Background: a small robot's wheel is a stack of three flat discs clamped by two screws. This is the one nearest the body. It keeps the tyre from slipping off inward.

Neighbours, measured from the wheel's axis:
- the middle disc, whose 46 mm rim carries a rubber ring of 3.5 section, 53 outside;
- a hub boss, 7 across, that passes through the centre;
- two M3 screws, 12.7 either side of the axis, with nuts 5.5 across flats that bear on this disc.

The tyre alone may touch the floor, so stay at least 2 inside its tread. Low mass is welcome. The space along the axle allows 3 mm of thickness. 6,000 a year, with no money for tooling.

Without tooling, a flat laser-cut disc is the natural form, in 3 mm acrylic.

Its diameter is 47.6, so it stands 0.8 above the 46 mm rim all round. That makes one wall of the tyre's groove and still leaves 2.7 between the disc and the tread. The centre hole is 7.3, which gives the hub's boss 0.15 a side. The screw holes are 3.2.

Two fan-shaped windows take out mass. They lie above and below the line of the screws, so a solid band runs across the disc under both nuts and round the hub. Outside the windows a rim 4.3 wide remains to hold the tyre. The windows' corners are rounded, by 4 at the apex and 1.5 at the rim, because sharp inner corners start cracks in acrylic.

The model, in build123d:

```python
"""Inner disc."""

from math import cos, radians, sin
from build123d import *

SHEET = 3                       # acrylic of body and wheels
PLAY = 0.3                      # of the hub's boss in the centre hole, on the diameter
M3_HOLE = 3.2
DISC_D = 47.6
WHEEL_SCREW_R = 12.7
FAN_APEX, FAN_EDGE, FAN_R = 5.5, 37, 19.5
HUB_BOSS_D = 7


def both(x, y):
    return [(x, y), (-x, y)]


def toward(point, length, angle):
    return point[0] + length * cos(radians(angle)), point[1] + length * sin(radians(angle))


def near(shapes, point):
    return shapes.sort_by_distance((*point, 0))[0]


def sector_window(apex, edges, radius, rounds):
    """Two straight edges from an apex out to an arc about the axle."""
    ends = [toward(apex, 3 * radius, a) for a in edges]
    with BuildSketch() as window:
        Polygon(apex, *ends, align=None)
        Circle(radius, mode=Mode.INTERSECT)
        corners = [tuple(near(window.vertices(), p))[:2] for p in (apex, *ends)]
        for corner, r in zip(corners, rounds):
            fillet(near(window.vertices(), corner), r)
    return window.sketch


fan = sector_window((0, FAN_APEX), (FAN_EDGE, 180 - FAN_EDGE), FAN_R, (4, 1.5, 1.5))
with BuildPart() as disc:
    with BuildSketch():
        Circle(DISC_D / 2)
        with PolarLocations(0, 2):
            add(fan, mode=Mode.SUBTRACT)
        Circle((HUB_BOSS_D + PLAY) / 2, mode=Mode.SUBTRACT)
        with Locations(*both(WHEEL_SCREW_R, 0)):
            Circle(M3_HOLE / 2, mode=Mode.SUBTRACT)
    extrude(amount=SHEET)

result = disc.part
```
